This is the top member of a hoist tower on a small dredge, 20 a year. Measure from the middle of its underside. Two posts, 60 mm square, support it at 410 mm left and right. At each end stands a lifting lug with its inner face 432 mm out. Two 10 mm plates that carry the rope sheave hang below at 21 mm either side of centre, each 44 mm long fore and aft. At the hoist's cut-out they pull with 18.5 kN down and 5.3 kN toward the bow. Four hinges of a cover lie against the underside, with M6 screws on the centre line at 120, 180, 270 and 330 mm each way. A radio antenna with an M10 stud sits on top at the centre, and its 3 mm lead has to come out below through a grommet. Rain and sun all year.

Bending at mid-span decides this beam. Taking the ends as hinged, half the load, 9.25 kN, acts 389 mm from the post: 3.6 kN m. I choose 60 x 60 x 8 mm box in S355, as wide as the posts. With both antenna holes taken out of the middle, the vertical load gives about 190 MPa and the forward pull brings the worst point to about 215, of 355.

The wall is 8 mm, so the eight M6 hinge screws and the M10 antenna stud hold in threads cut directly in it. The lead leaves through a 10.5 mm hole straight below the stud, sized for its grommet.

It is sawn to 864 mm, so its ends meet the two lugs. Posts, lugs and sheave plates are welded on, and the tower is galvanised as one piece. For the zinc bath each end has two 12 mm holes, 20 mm in from the end: one in the front wall, 10 mm below mid-height, and one in the rear wall, 10 mm above it. Without them the lugs would close the ends but for one M10 hole in each, and the beam's other holes, 10.5 mm at most, stop 102 mm short of them. Air and pickling acid could stay in there, leave bare steel and spit zinc. The vents keep 2 mm off the rounded corners, where the posts' welds run, and lie over the posts, where the beam hardly bends. After galvanising, a black polyethylene plug closes each of the four, or rain would run in and stand over the antenna's grommet.

The part in CadQuery (millimetres):

```python
"""Head beam, drawn about the middle of its section: the underside is at z = -30."""

import cadquery as cq

SIDES = (1, -1)
HEAD_BOX = (60, 60, 8, 12)
HEAD_HALF = 432
HINGE_XS = (300, 150, -150, -300)
HINGE_SCREW = 30
HINGE_SCREW_XS = [x + s * HINGE_SCREW for x in HINGE_XS for s in SIDES]
ANTENNA_HOLE = 10.5
VENT_D, VENT_IN, VENT_RISE = 12, 20, 10  # diameter, distance from the beam's end and from mid-height


def box_section(length, width, height, wall, radius):
    outer = cq.Workplane("XY").box(length, width, height).edges("|X").fillet(radius)
    inner = (
        cq.Workplane("XY")
        .box(length, width - 2 * wall, height - 2 * wall)
        .edges("|X")
        .fillet(radius - wall)
    )
    return outer.cut(inner)


beam = box_section(2 * HEAD_HALF, *HEAD_BOX)

# M10 for the antenna, whose lead comes out below
beam = beam.faces(">Z").workplane(origin=(0, 0, 0)).hole(10, 10)
beam = beam.faces("<Z").workplane(origin=(0, 0, 0)).hole(ANTENNA_HOLE, 10)

beam = (
    beam.faces("<Z")
    .workplane(origin=(0, 0, 0))
    .pushPoints([(x, 0) for x in HINGE_SCREW_XS])
    .hole(6, 10)
)

# Vents for the zinc bath, plugged afterwards: low in the front wall, high in the rear
for s in SIDES:
    vents = (
        cq.Workplane("XZ", origin=(0, s * HEAD_BOX[0] / 2, s * VENT_RISE))
        .pushPoints([(end * (HEAD_HALF - VENT_IN), 0) for end in SIDES])
        .circle(VENT_D / 2)
        .extrude(s * 10)
    )
    beam = beam.cut(vents)

result = beam
```
